Inside a robot's elbow, a hollow shaft carries the wrist-bending drive forward from a gear to a splined coupling. Take the gear end as zero. A 14 mm wide gear sits at 0 to 14, bored for 25 mm with a 5 mm key. A needle bearing without an inner ring, for a 28 mm shaft, lies at 36 to 52; a 28 mm lip seal at 114 to 121; a 25 x 47 x 12 ball bearing at 124 to 136.

The coupling has 22 internal teeth of module 1 and 25°. It begins at 275 and must find at least 15 mm of spline before 308. A separate 12 mm shaft turns inside on three 12 x 16 x 14 needle bearings, at 2 to 16, 48 to 62 and 291.4 to 305.4, with thrust bearings 21 mm across on both ends. Peak torque is 19 N m at 2,700 rpm. Seal, ball bearing and coupling go on from the splined end. We need 500 a year.

Needle rollers run straight on this tube, so its surface has to be a bearing track. That calls for 16MnCr5, turned, splined by hobbing, case-hardened to 60 HRC and ground.

It is 307.4 mm long. The full 28 mm runs from 14 to 122.5 and serves the needle bearing and the seal, with a ramp down to 27 at 124 that leads the lip on. Its ends are the shoulders for the gear and the ball bearing. The bearing's is too low, 27 where makers ask for 28.2: the inner ring's corner may take up to 1 mm all round, and 25 + 2 = 27 leaves no flat face to stop on. So shoulder and ramp must move back by 1 mm, to 123, and a hardened ring 25 x 30 x 1 must go on before the bearing; the full 28 mm then ends at 121.5, still past the seal. From the shoulder to the splined end nothing stands higher than the bearing's seat: 25.01 for the bearing, 24.9 along the free length, 24 over the spline tips. The bearing therefore slides over the spline, and circlips hold it and limit the coupling.

The bore is 14.6, opened to 16 at both ends for the needle bearings. Over the spline's root 19 N m gives about 24 MPa. The thin place is the keyway, with 1.5 mm left above the needle seat. So the gear is pressed on and its fit carries the torque, with the key in reserve.

CAD program (build123d, mm):

```python
"""Tail tube. z = 0 is its splined end; the gear end, from which the brief counts, is at z = 307.4."""

import math
from collections import namedtuple
from functools import cache
from build123d import *

FORE = 1225
X = Vector(1, 0, 0)
Z = Vector(0, 0, 1)
DOWN = (Align.CENTER, Align.CENTER, Align.MAX)


def facing(way, origin, x_dir=None):
    """The plane through origin that looks along way."""
    return Plane(origin, x_dir=x_dir or (Z if abs(way.X) > 0.9 else X), z_dir=way)


def polar(radius, angle):
    return radius * math.cos(math.radians(angle)), radius * math.sin(math.radians(angle))


def ring(radius, count, start=0.0):
    return tuple(polar(radius, start + 360 * k / count) for k in range(count))


def clusters(centres, *rows):
    """Groups of holes round an axis; a row is its radius and its angles from the group's middle."""
    return tuple(polar(radius, centre + a) for centre in centres for radius, angles in rows for a in angles)


PRESS = 0.02
PLAY = 0.04
LEAD_IN = 0.8
Holes = namedtuple("Holes", "face spots d depth pitch sink sunk through reamed threaded cone", defaults=(0, 0, 0, True, False, 0, 0))
Key = namedtuple("Key", "width height length shaft seat")  # DIN 6885 A; seat: its depth in the shaft
TUBE_KEY = Key(5, 5, 10, 25, 3)
SHAFT_KEY = Key(4, 4, 10, 12, 2.5)
Gear = namedtuple("Gear", "module teeth width")
WRIST_GEAR = Gear(2, 41, 14)
TWIST_GEAR = Gear(2, 41, 12)
Mitre = namedtuple("Mitre", "module teeth face hub front back key key_at recess")  # front, back: from the apex to the ends of the bore; recess: for a circlip, across and to where
TWIST_MITRE = Mitre(2, 20, 8, 23, 16, 29, SHAFT_KEY, 23, None)
Spline = namedtuple("Spline", "module teeth length neck_d neck")  # involute, centred on the flanks, cut with a gear hob of 25 degrees, which runs out in the neck
TUBE_SPLINE, SHAFT_SPLINE, SPLINE_ANGLE, SPLINE_CHAMFER, NECK_CORNER = Spline(1, 22, 18, 19.4, 13), Spline(0.5, 21, 12, 9.2, 8), 25, 0.8, 1.5
Bearing = namedtuple("Bearing", "bore outside width")
TUBE_BEARING = Bearing(25, 47, 12)
NEEDLE_BEARING = Bearing(12, 16, 14)
THRUST_BEARING, THRUST_SHIM, CLIP_SHIM = Bearing(12, 21, 5), Bearing(12.2, 30, 0.5), Bearing(12.2, 18, 1)  # the shims lie on the face of this tube's gear, and on the circlip of the next shaft beyond the coupling
Wave = namedtuple("Wave", "bore outside t height")  # a wave washer at its working height; it sits WAVE_SQUEEZE lower
SHAFT_WAVE = Wave(12.2, 18, 0.2, 0.8)
WAVE_SQUEEZE = 0.2
Clip = namedtuple("Clip", "d t groove slot back lug hole gap land")  # DIN 471 and 472; land: from the ring that it holds to the end of the seat
TUBE_CLIP = Clip(25, 1.2, 23.9, 1.3, 3, 4.4, 2, 4.2, 4)
SHAFT_CLIP = Clip(12, 1, 11.5, 1.1, 1.8, 3.3, 1.7, 3.3, 2.5)


def wave_gap(wave, count=1):
    """The gap in which so many nested wave washers sit."""
    return wave.height + (count - 1) * wave.t - WAVE_SQUEEZE


Reducer = namedtuple("Reducer", "pilot back floor flange_d flange nose_d nose out_d out race bearing journal mouth screw sunk spots out_screw out_spots")  # race, bearing: height and width of a main bearing
R_UNIT = Reducer(150, 8, 4, 224, 30, 196, 56, 160, 63, 12, 12, 56, 50, 10, None, ring(102, 12, 15), 10, clusters((180,), (62, range(-140, 141, 20))))
ROLL_SEAT = 195
GEAR_X = {"T": 64, "B": 82, "R": 98}
SLEEVE = 295
ROOT_X = ROLL_SEAT + SLEEVE - FORE
ROOT_SPIGOT = 6
TUBE_D = 28
TUBE_BORE = 14.6
TUBE_LAND = 24.9
TUBE_CHAMFER = 0.3
SEAL_RAMP = (0.5, 1.5)
TUBE_JOURNAL, NEEDLE_SEAT = TUBE_BEARING.bore + 0.01, NEEDLE_BEARING.outside - 0.01  # k5; the top of N6, since a gear's fit closes the seat under it by 0.01
SPLINE_GAP = 3
ROOT_BEARING_X = ROOT_X - ROOT_SPIGOT
TUBE_END, SHAFT_END = (spline.length + spline.neck + clip.land for spline, clip in ((TUBE_SPLINE, TUBE_CLIP), (SHAFT_SPLINE, SHAFT_CLIP)))  # from the splined end to the far side of the circlip's groove
TUBE_X = ROOT_BEARING_X - TUBE_END, -TWIST_MITRE.back - THRUST_BEARING.width
SHAFT_X = TUBE_X[0] - THRUST_BEARING.width - wave_gap(SHAFT_WAVE) - CLIP_SHIM.width - SHAFT_END, -TWIST_MITRE.front
TAIL_SHAFT_X = GEAR_X["B"] - FORE - THRUST_SHIM.width - THRUST_BEARING.width - wave_gap(SHAFT_WAVE) - TWIST_GEAR.width, SHAFT_X[0] - SPLINE_GAP
TAIL_TUBE_X = GEAR_X["B"] - FORE, TAIL_SHAFT_X[1] - SHAFT_END - THRUST_BEARING.width
TAIL_NEEDLES = ((2,), (2, 48))
NEEDLE_DRILL = 15.5, 0.6  # across, and how much deeper than the reamed seat
HOUSING_X = ROLL_SEAT + R_UNIT.back
HOUSING_LIP = (34, 3)


def drill(*groups):
    """Cuts groups of holes into the part that is being built."""
    for holes in groups:
        with Locations(holes.face), Locations(*holes.spots):
            Cylinder(holes.d / 2, holes.threaded or holes.depth, align=DOWN, mode=Mode.SUBTRACT)
            if holes.threaded:
                Cylinder((holes.d - holes.pitch) / 2, holes.depth, align=DOWN, mode=Mode.SUBTRACT)
            if holes.sunk:
                Cylinder(holes.sink / 2, holes.sunk, align=DOWN, mode=Mode.SUBTRACT)
            if holes.cone:
                Cone(1, holes.cone / 2, holes.cone / 2 - 1, align=DOWN, mode=Mode.SUBTRACT)


def section(profile):
    """Half of a round part's section, from points (radius, z)."""
    with BuildSketch(Plane.XZ) as half:
        with BuildLine():
            Polyline(*profile, close=True)
        make_face()
    return half.sketch


def half_tooth(module, teeth, angle, thinned, radius):
    """Half the angle (radians) of an involute tooth at that radius."""
    pitch = module * teeth / 2
    involute = lambda r: math.tan(a := math.acos(min(pitch * math.cos(math.radians(angle)) / r, 1))) - a
    return (math.pi * module / 2 - thinned) / (2 * pitch) + involute(pitch) - involute(radius)


def spline_flank(spline, inner=False):
    """Radius and half angle (radians) of a spline's tooth, at its root and at three points of its flank; or of the space that it takes in its coupling."""
    radii = (spline.module * (spline.teeth / 2 + rise) for rise in ((-0.1, 0.1, 0.6, 1.15) if inner else (-1.25, -0.9, 0, 1.1)))
    return tuple((r, half_tooth(spline.module, spline.teeth, SPLINE_ANGLE, PLAY / 2 * (-1 if inner else 1), r)) for r in radii)


def spline_radius(spline, inner=False):
    """Of the tips of its teeth."""
    return spline.module * (spline.teeth + (0 if inner else 2)) / 2


@cache
def teeth_outline(rows, teeth):
    """So many teeth of that flank, the first one on +x."""
    step = 360 / teeth
    rise, fall, then = ([polar(r, centre + s * math.degrees(a)) for r, a in rows] for centre, s in ((0, -1), (0, 1), (step, -1)))
    with BuildLine() as tooth:
        Line(*rise[:2])
        ThreePointArc(*rise[1:])
        RadiusArc(rise[3], fall[3], -rows[3][0])
        ThreePointArc(*fall[:0:-1])
        Polyline(fall[1], fall[0], then[0])
    return Face(Wire([edge.rotate(Axis.Z, k * step) for k in range(teeth) for edge in tooth.edges()]))


def key_seat(key, z, angle=0):
    """Where a key lies in a shaft along z: x runs along the shaft, z outward from the seat's floor."""
    out = Vector(*polar(1, angle))
    return Plane(out * (key.shaft / 2 - key.seat) + Z * z, x_dir=Z, z_dir=out)


def key_shape(key):
    with BuildPart() as body:
        with BuildSketch():
            SlotOverall(key.length, key.width)
        extrude(amount=key.height)
    return body.part


def cut_key_seat(key, z, angle=0):
    with Locations(key_seat(key, z, angle)):
        add(key_shape(key._replace(width=key.width - PRESS)), mode=Mode.SUBTRACT)


TUBE_LENGTH, SHAFT_LENGTH, TAIL_TUBE_LENGTH, TAIL_SHAFT_LENGTH = (x1 - x0 for x0, x1 in (TUBE_X, SHAFT_X, TAIL_TUBE_X, TAIL_SHAFT_X))
TAIL_BEARING_X = HOUSING_X + HOUSING_LIP[1] - FORE
TAIL_JOURNAL = TAIL_TUBE_X[1] - TAIL_BEARING_X - TUBE_BEARING.width
Tube = namedtuple("Tube", "length shoulders grooves key_at needles")
TAIL_TUBE = Tube(TAIL_TUBE_LENGTH, (TAIL_JOURNAL + TUBE_BEARING.width, TAIL_TUBE_LENGTH - WRIST_GEAR.width), (TUBE_END - TUBE_CLIP.slot, TAIL_JOURNAL - TUBE_CLIP.slot), TAIL_TUBE_LENGTH - WRIST_GEAR.width / 2, TAIL_NEEDLES)


def spline_blank(spline, d):
    """The outside of a splined end before its neck is turned, up to the diameter behind it."""
    tip, c, end = spline_radius(spline), SPLINE_CHAMFER * spline.module, spline.length + spline.neck
    return [(tip - c, 0), (tip, c), (tip, spline.length), (d / 2, end)]


@cache
def spline_room(spline):
    """What the hob and the neck take from it."""
    with BuildPart() as room:
        with BuildSketch(Plane.XZ):
            with Locations((spline.neck_d / 2, spline.length)):
                RectangleRounded(TUBE_D, spline.neck, NECK_CORNER, align=Align.MIN)
        revolve(axis=Axis.Z)
        with BuildSketch():
            Circle(TUBE_D)
            add(teeth_outline(spline_flank(spline), spline.teeth), mode=Mode.SUBTRACT)
        extrude(amount=spline.length + spline.neck / 2)
    return room.part


def cut_groove(clip, z):
    with Locations((0, 0, z)):
        add(sleeve_of(clip.groove, clip.d + 2, clip.slot), mode=Mode.SUBTRACT)


def tube_profile(tube):
    """The spline; a land under size, if the first journal lies far from it; that journal; the full diameter, with a ramp that leads the seal on; and the gear's journal."""
    journal, full, (start, end), c = TUBE_JOURNAL / 2, TUBE_D / 2, tube.shoulders, TUBE_CHAMFER
    seat = start - TUBE_BEARING.width - TUBE_CLIP.land
    land = [(TUBE_LAND / 2, seat)] * (seat > TUBE_END)
    return [*spline_blank(TUBE_SPLINE, TUBE_LAND), *land, (journal, seat + c), (journal, start), (full - SEAL_RAMP[0], start), (full, start + SEAL_RAMP[1]),
            (full, end), (journal, end), (journal, tube.length - c), (journal - c, tube.length)]


def needle_seats(tube):
    return [Holes(facing(Z * way, (0, 0, z)), ((0, 0),), NEEDLE_SEAT, depths[-1] + NEEDLE_BEARING.width, through=False, reamed=True, cone=NEEDLE_SEAT + LEAD_IN)
            for z, way, depths in zip((0, tube.length), (-1, 1), tube.needles)]


def sleeve_of(bore, outside, length):
    with BuildPart() as tube:
        revolve(section([(bore / 2, 0), (outside / 2, 0), (outside / 2, length), (bore / 2, length)]), Axis.Z)
    return tube.part


tube = TAIL_TUBE

with BuildPart() as piece:
    revolve(section([(TUBE_BORE / 2, 0), *tube_profile(tube), (TUBE_BORE / 2, tube.length)]), Axis.Z)
    add(spline_room(TUBE_SPLINE), mode=Mode.SUBTRACT)
    for z in tube.grooves:
        cut_groove(TUBE_CLIP, z)
    drill(*needle_seats(tube), *(Holes(holes.face, holes.spots, NEEDLE_DRILL[0], holes.depth + NEEDLE_DRILL[1]) for holes in needle_seats(tube)))
    cut_key_seat(TUBE_KEY, tube.key_at)

result = piece.part
```
